Background: the head of a desk lamp needs an outer shade that people grasp to aim the light. A 20 W halogen capsule burns in a reflector inside it. Dimensions are from the shade's axis and its mouth.

- Neck collar: a 20.5 mm face bears on the outside, centred 37.7 mm from the axis and 62 mm above the mouth. Its M10 nipple points inward and down, at 56° to the axis. A 1 mm bracket, an 18 mm washer and a nut clamp it inside.
- Reflector: 87 mm across from 9.8 to 18.8 mm above the mouth, then narrowing upward.
- Lamp holder with its screws: up to 75 mm above the mouth, within 12 mm of the axis.
- Warm air must pass round the reflector and get out.
- Mouth: at most 130 mm across.
- A rough push is 12 N.
- 20,000 a year, all on view.

A light, round shell that spreads heat calls for aluminium: 3003, 1 mm thick, deep-drawn in stages, trimmed, pierced and lacquered. The blank is bought soft, as 3003-O, because half-hard H14 would tear in so deep a draw; the drawing itself hardens the wall.

The section widens all the way from crown to mouth, so it leaves the punch. The mouth is 118 mm across. Beside the reflector's widest part the gap is about 11 mm, through which air rises. The shell then narrows to a crown 37 mm across, 113 mm above the mouth, where six 3 mm holes let the air out.

The collar can't seat on a curved wall, so a small flat is formed at its place, square to the nipple. It is pressed into both skins and keeps the full 1 mm of metal under the clamp. The 10.2 mm hole there is drilled in a jig after drawing, which sets its angle. The crown's edge has a 10 mm radius and the throat 3 mm, which eases the draw.

The part in CadQuery (millimetres):

```python
"""Shade."""

import cadquery as cq

NIPPLE_HOLE_D = 10.2
MOUTH, FLANK, BELLY, THROAT, CROWN, CROWN_R, SHADE_T = (59, 0), (55.2, 20), (49, 41), (20, 85), (18.5, 113), 10, 1
SEAT, SEAT_TILT = (37.7, 62), 34  # a small flat under the collar
VENT_D, VENT_CIRCLE_R, VENTS = 3, 5.5, 6


def corners(wire, *points):
    return [
        min(wire.Vertices(), key=lambda v: (v.Center() - cq.Vector(x, 0, z)).Length)
        for x, z in points
    ]


SEAT_PLACE = (
    cq.Workplane("XY", origin=(-SEAT[0], 0, SEAT[1]))
    .transformed(rotate=(0, 90 + SEAT_TILT, 0))
    .plane
)


def shade_form(inset):
    """The solid inside the shade's outer skin, or inset from it."""
    outline = (
        cq.Workplane("XZ")
        .moveTo(*MOUTH)
        .threePointArc(FLANK, BELLY)
        .tangentArcPoint(THROAT, relative=False)
        .lineTo(*CROWN)
        .lineTo(-5, CROWN[1])
        .lineTo(-5, -5)
        .lineTo(MOUTH[0], -5)
        .close()
        .val()
    )
    outline = outline.fillet2D(CROWN_R, corners(outline, CROWN))
    outline = outline.fillet2D(3, corners(outline, THROAT))
    if inset:
        outline = outline.offset2D(-inset)[0]
    quadrant = cq.Workplane("XZ").rect(200, 200, centered=False).val()
    section = cq.Face.makeFromWires(outline).intersect(cq.Face.makeFromWires(quadrant))
    # plain three-point arcs, so that the seat is cut alike into both skins
    profile = cq.Wire.assembleEdges([
        cq.Edge.makeThreePointArc(e.positionAt(0), e.positionAt(0.5), e.positionAt(1))
        if e.geomType() == "CIRCLE" else e
        for e in section.Edges()
    ])
    form = cq.Workplane("XZ").add(profile).toPending().revolve(360, (0, 0, 0), (0, 1, 0))
    seat = cq.Workplane(SEAT_PLACE).workplane(offset=inset).rect(60, 60).extrude(-10)
    return form.cut(seat)


nipple_hole = cq.Workplane(SEAT_PLACE).circle(NIPPLE_HOLE_D / 2).extrude(3, both=True)
vents = (
    cq.Workplane("XY", origin=(0, 0, CROWN[1]))
    .polarArray(VENT_CIRCLE_R, 0, 360, VENTS)
    .circle(VENT_D / 2)
    .extrude(-2)
)

shade = shade_form(0).cut(shade_form(SHADE_T)).cut(nipple_hole).cut(vents)

result = shade
```
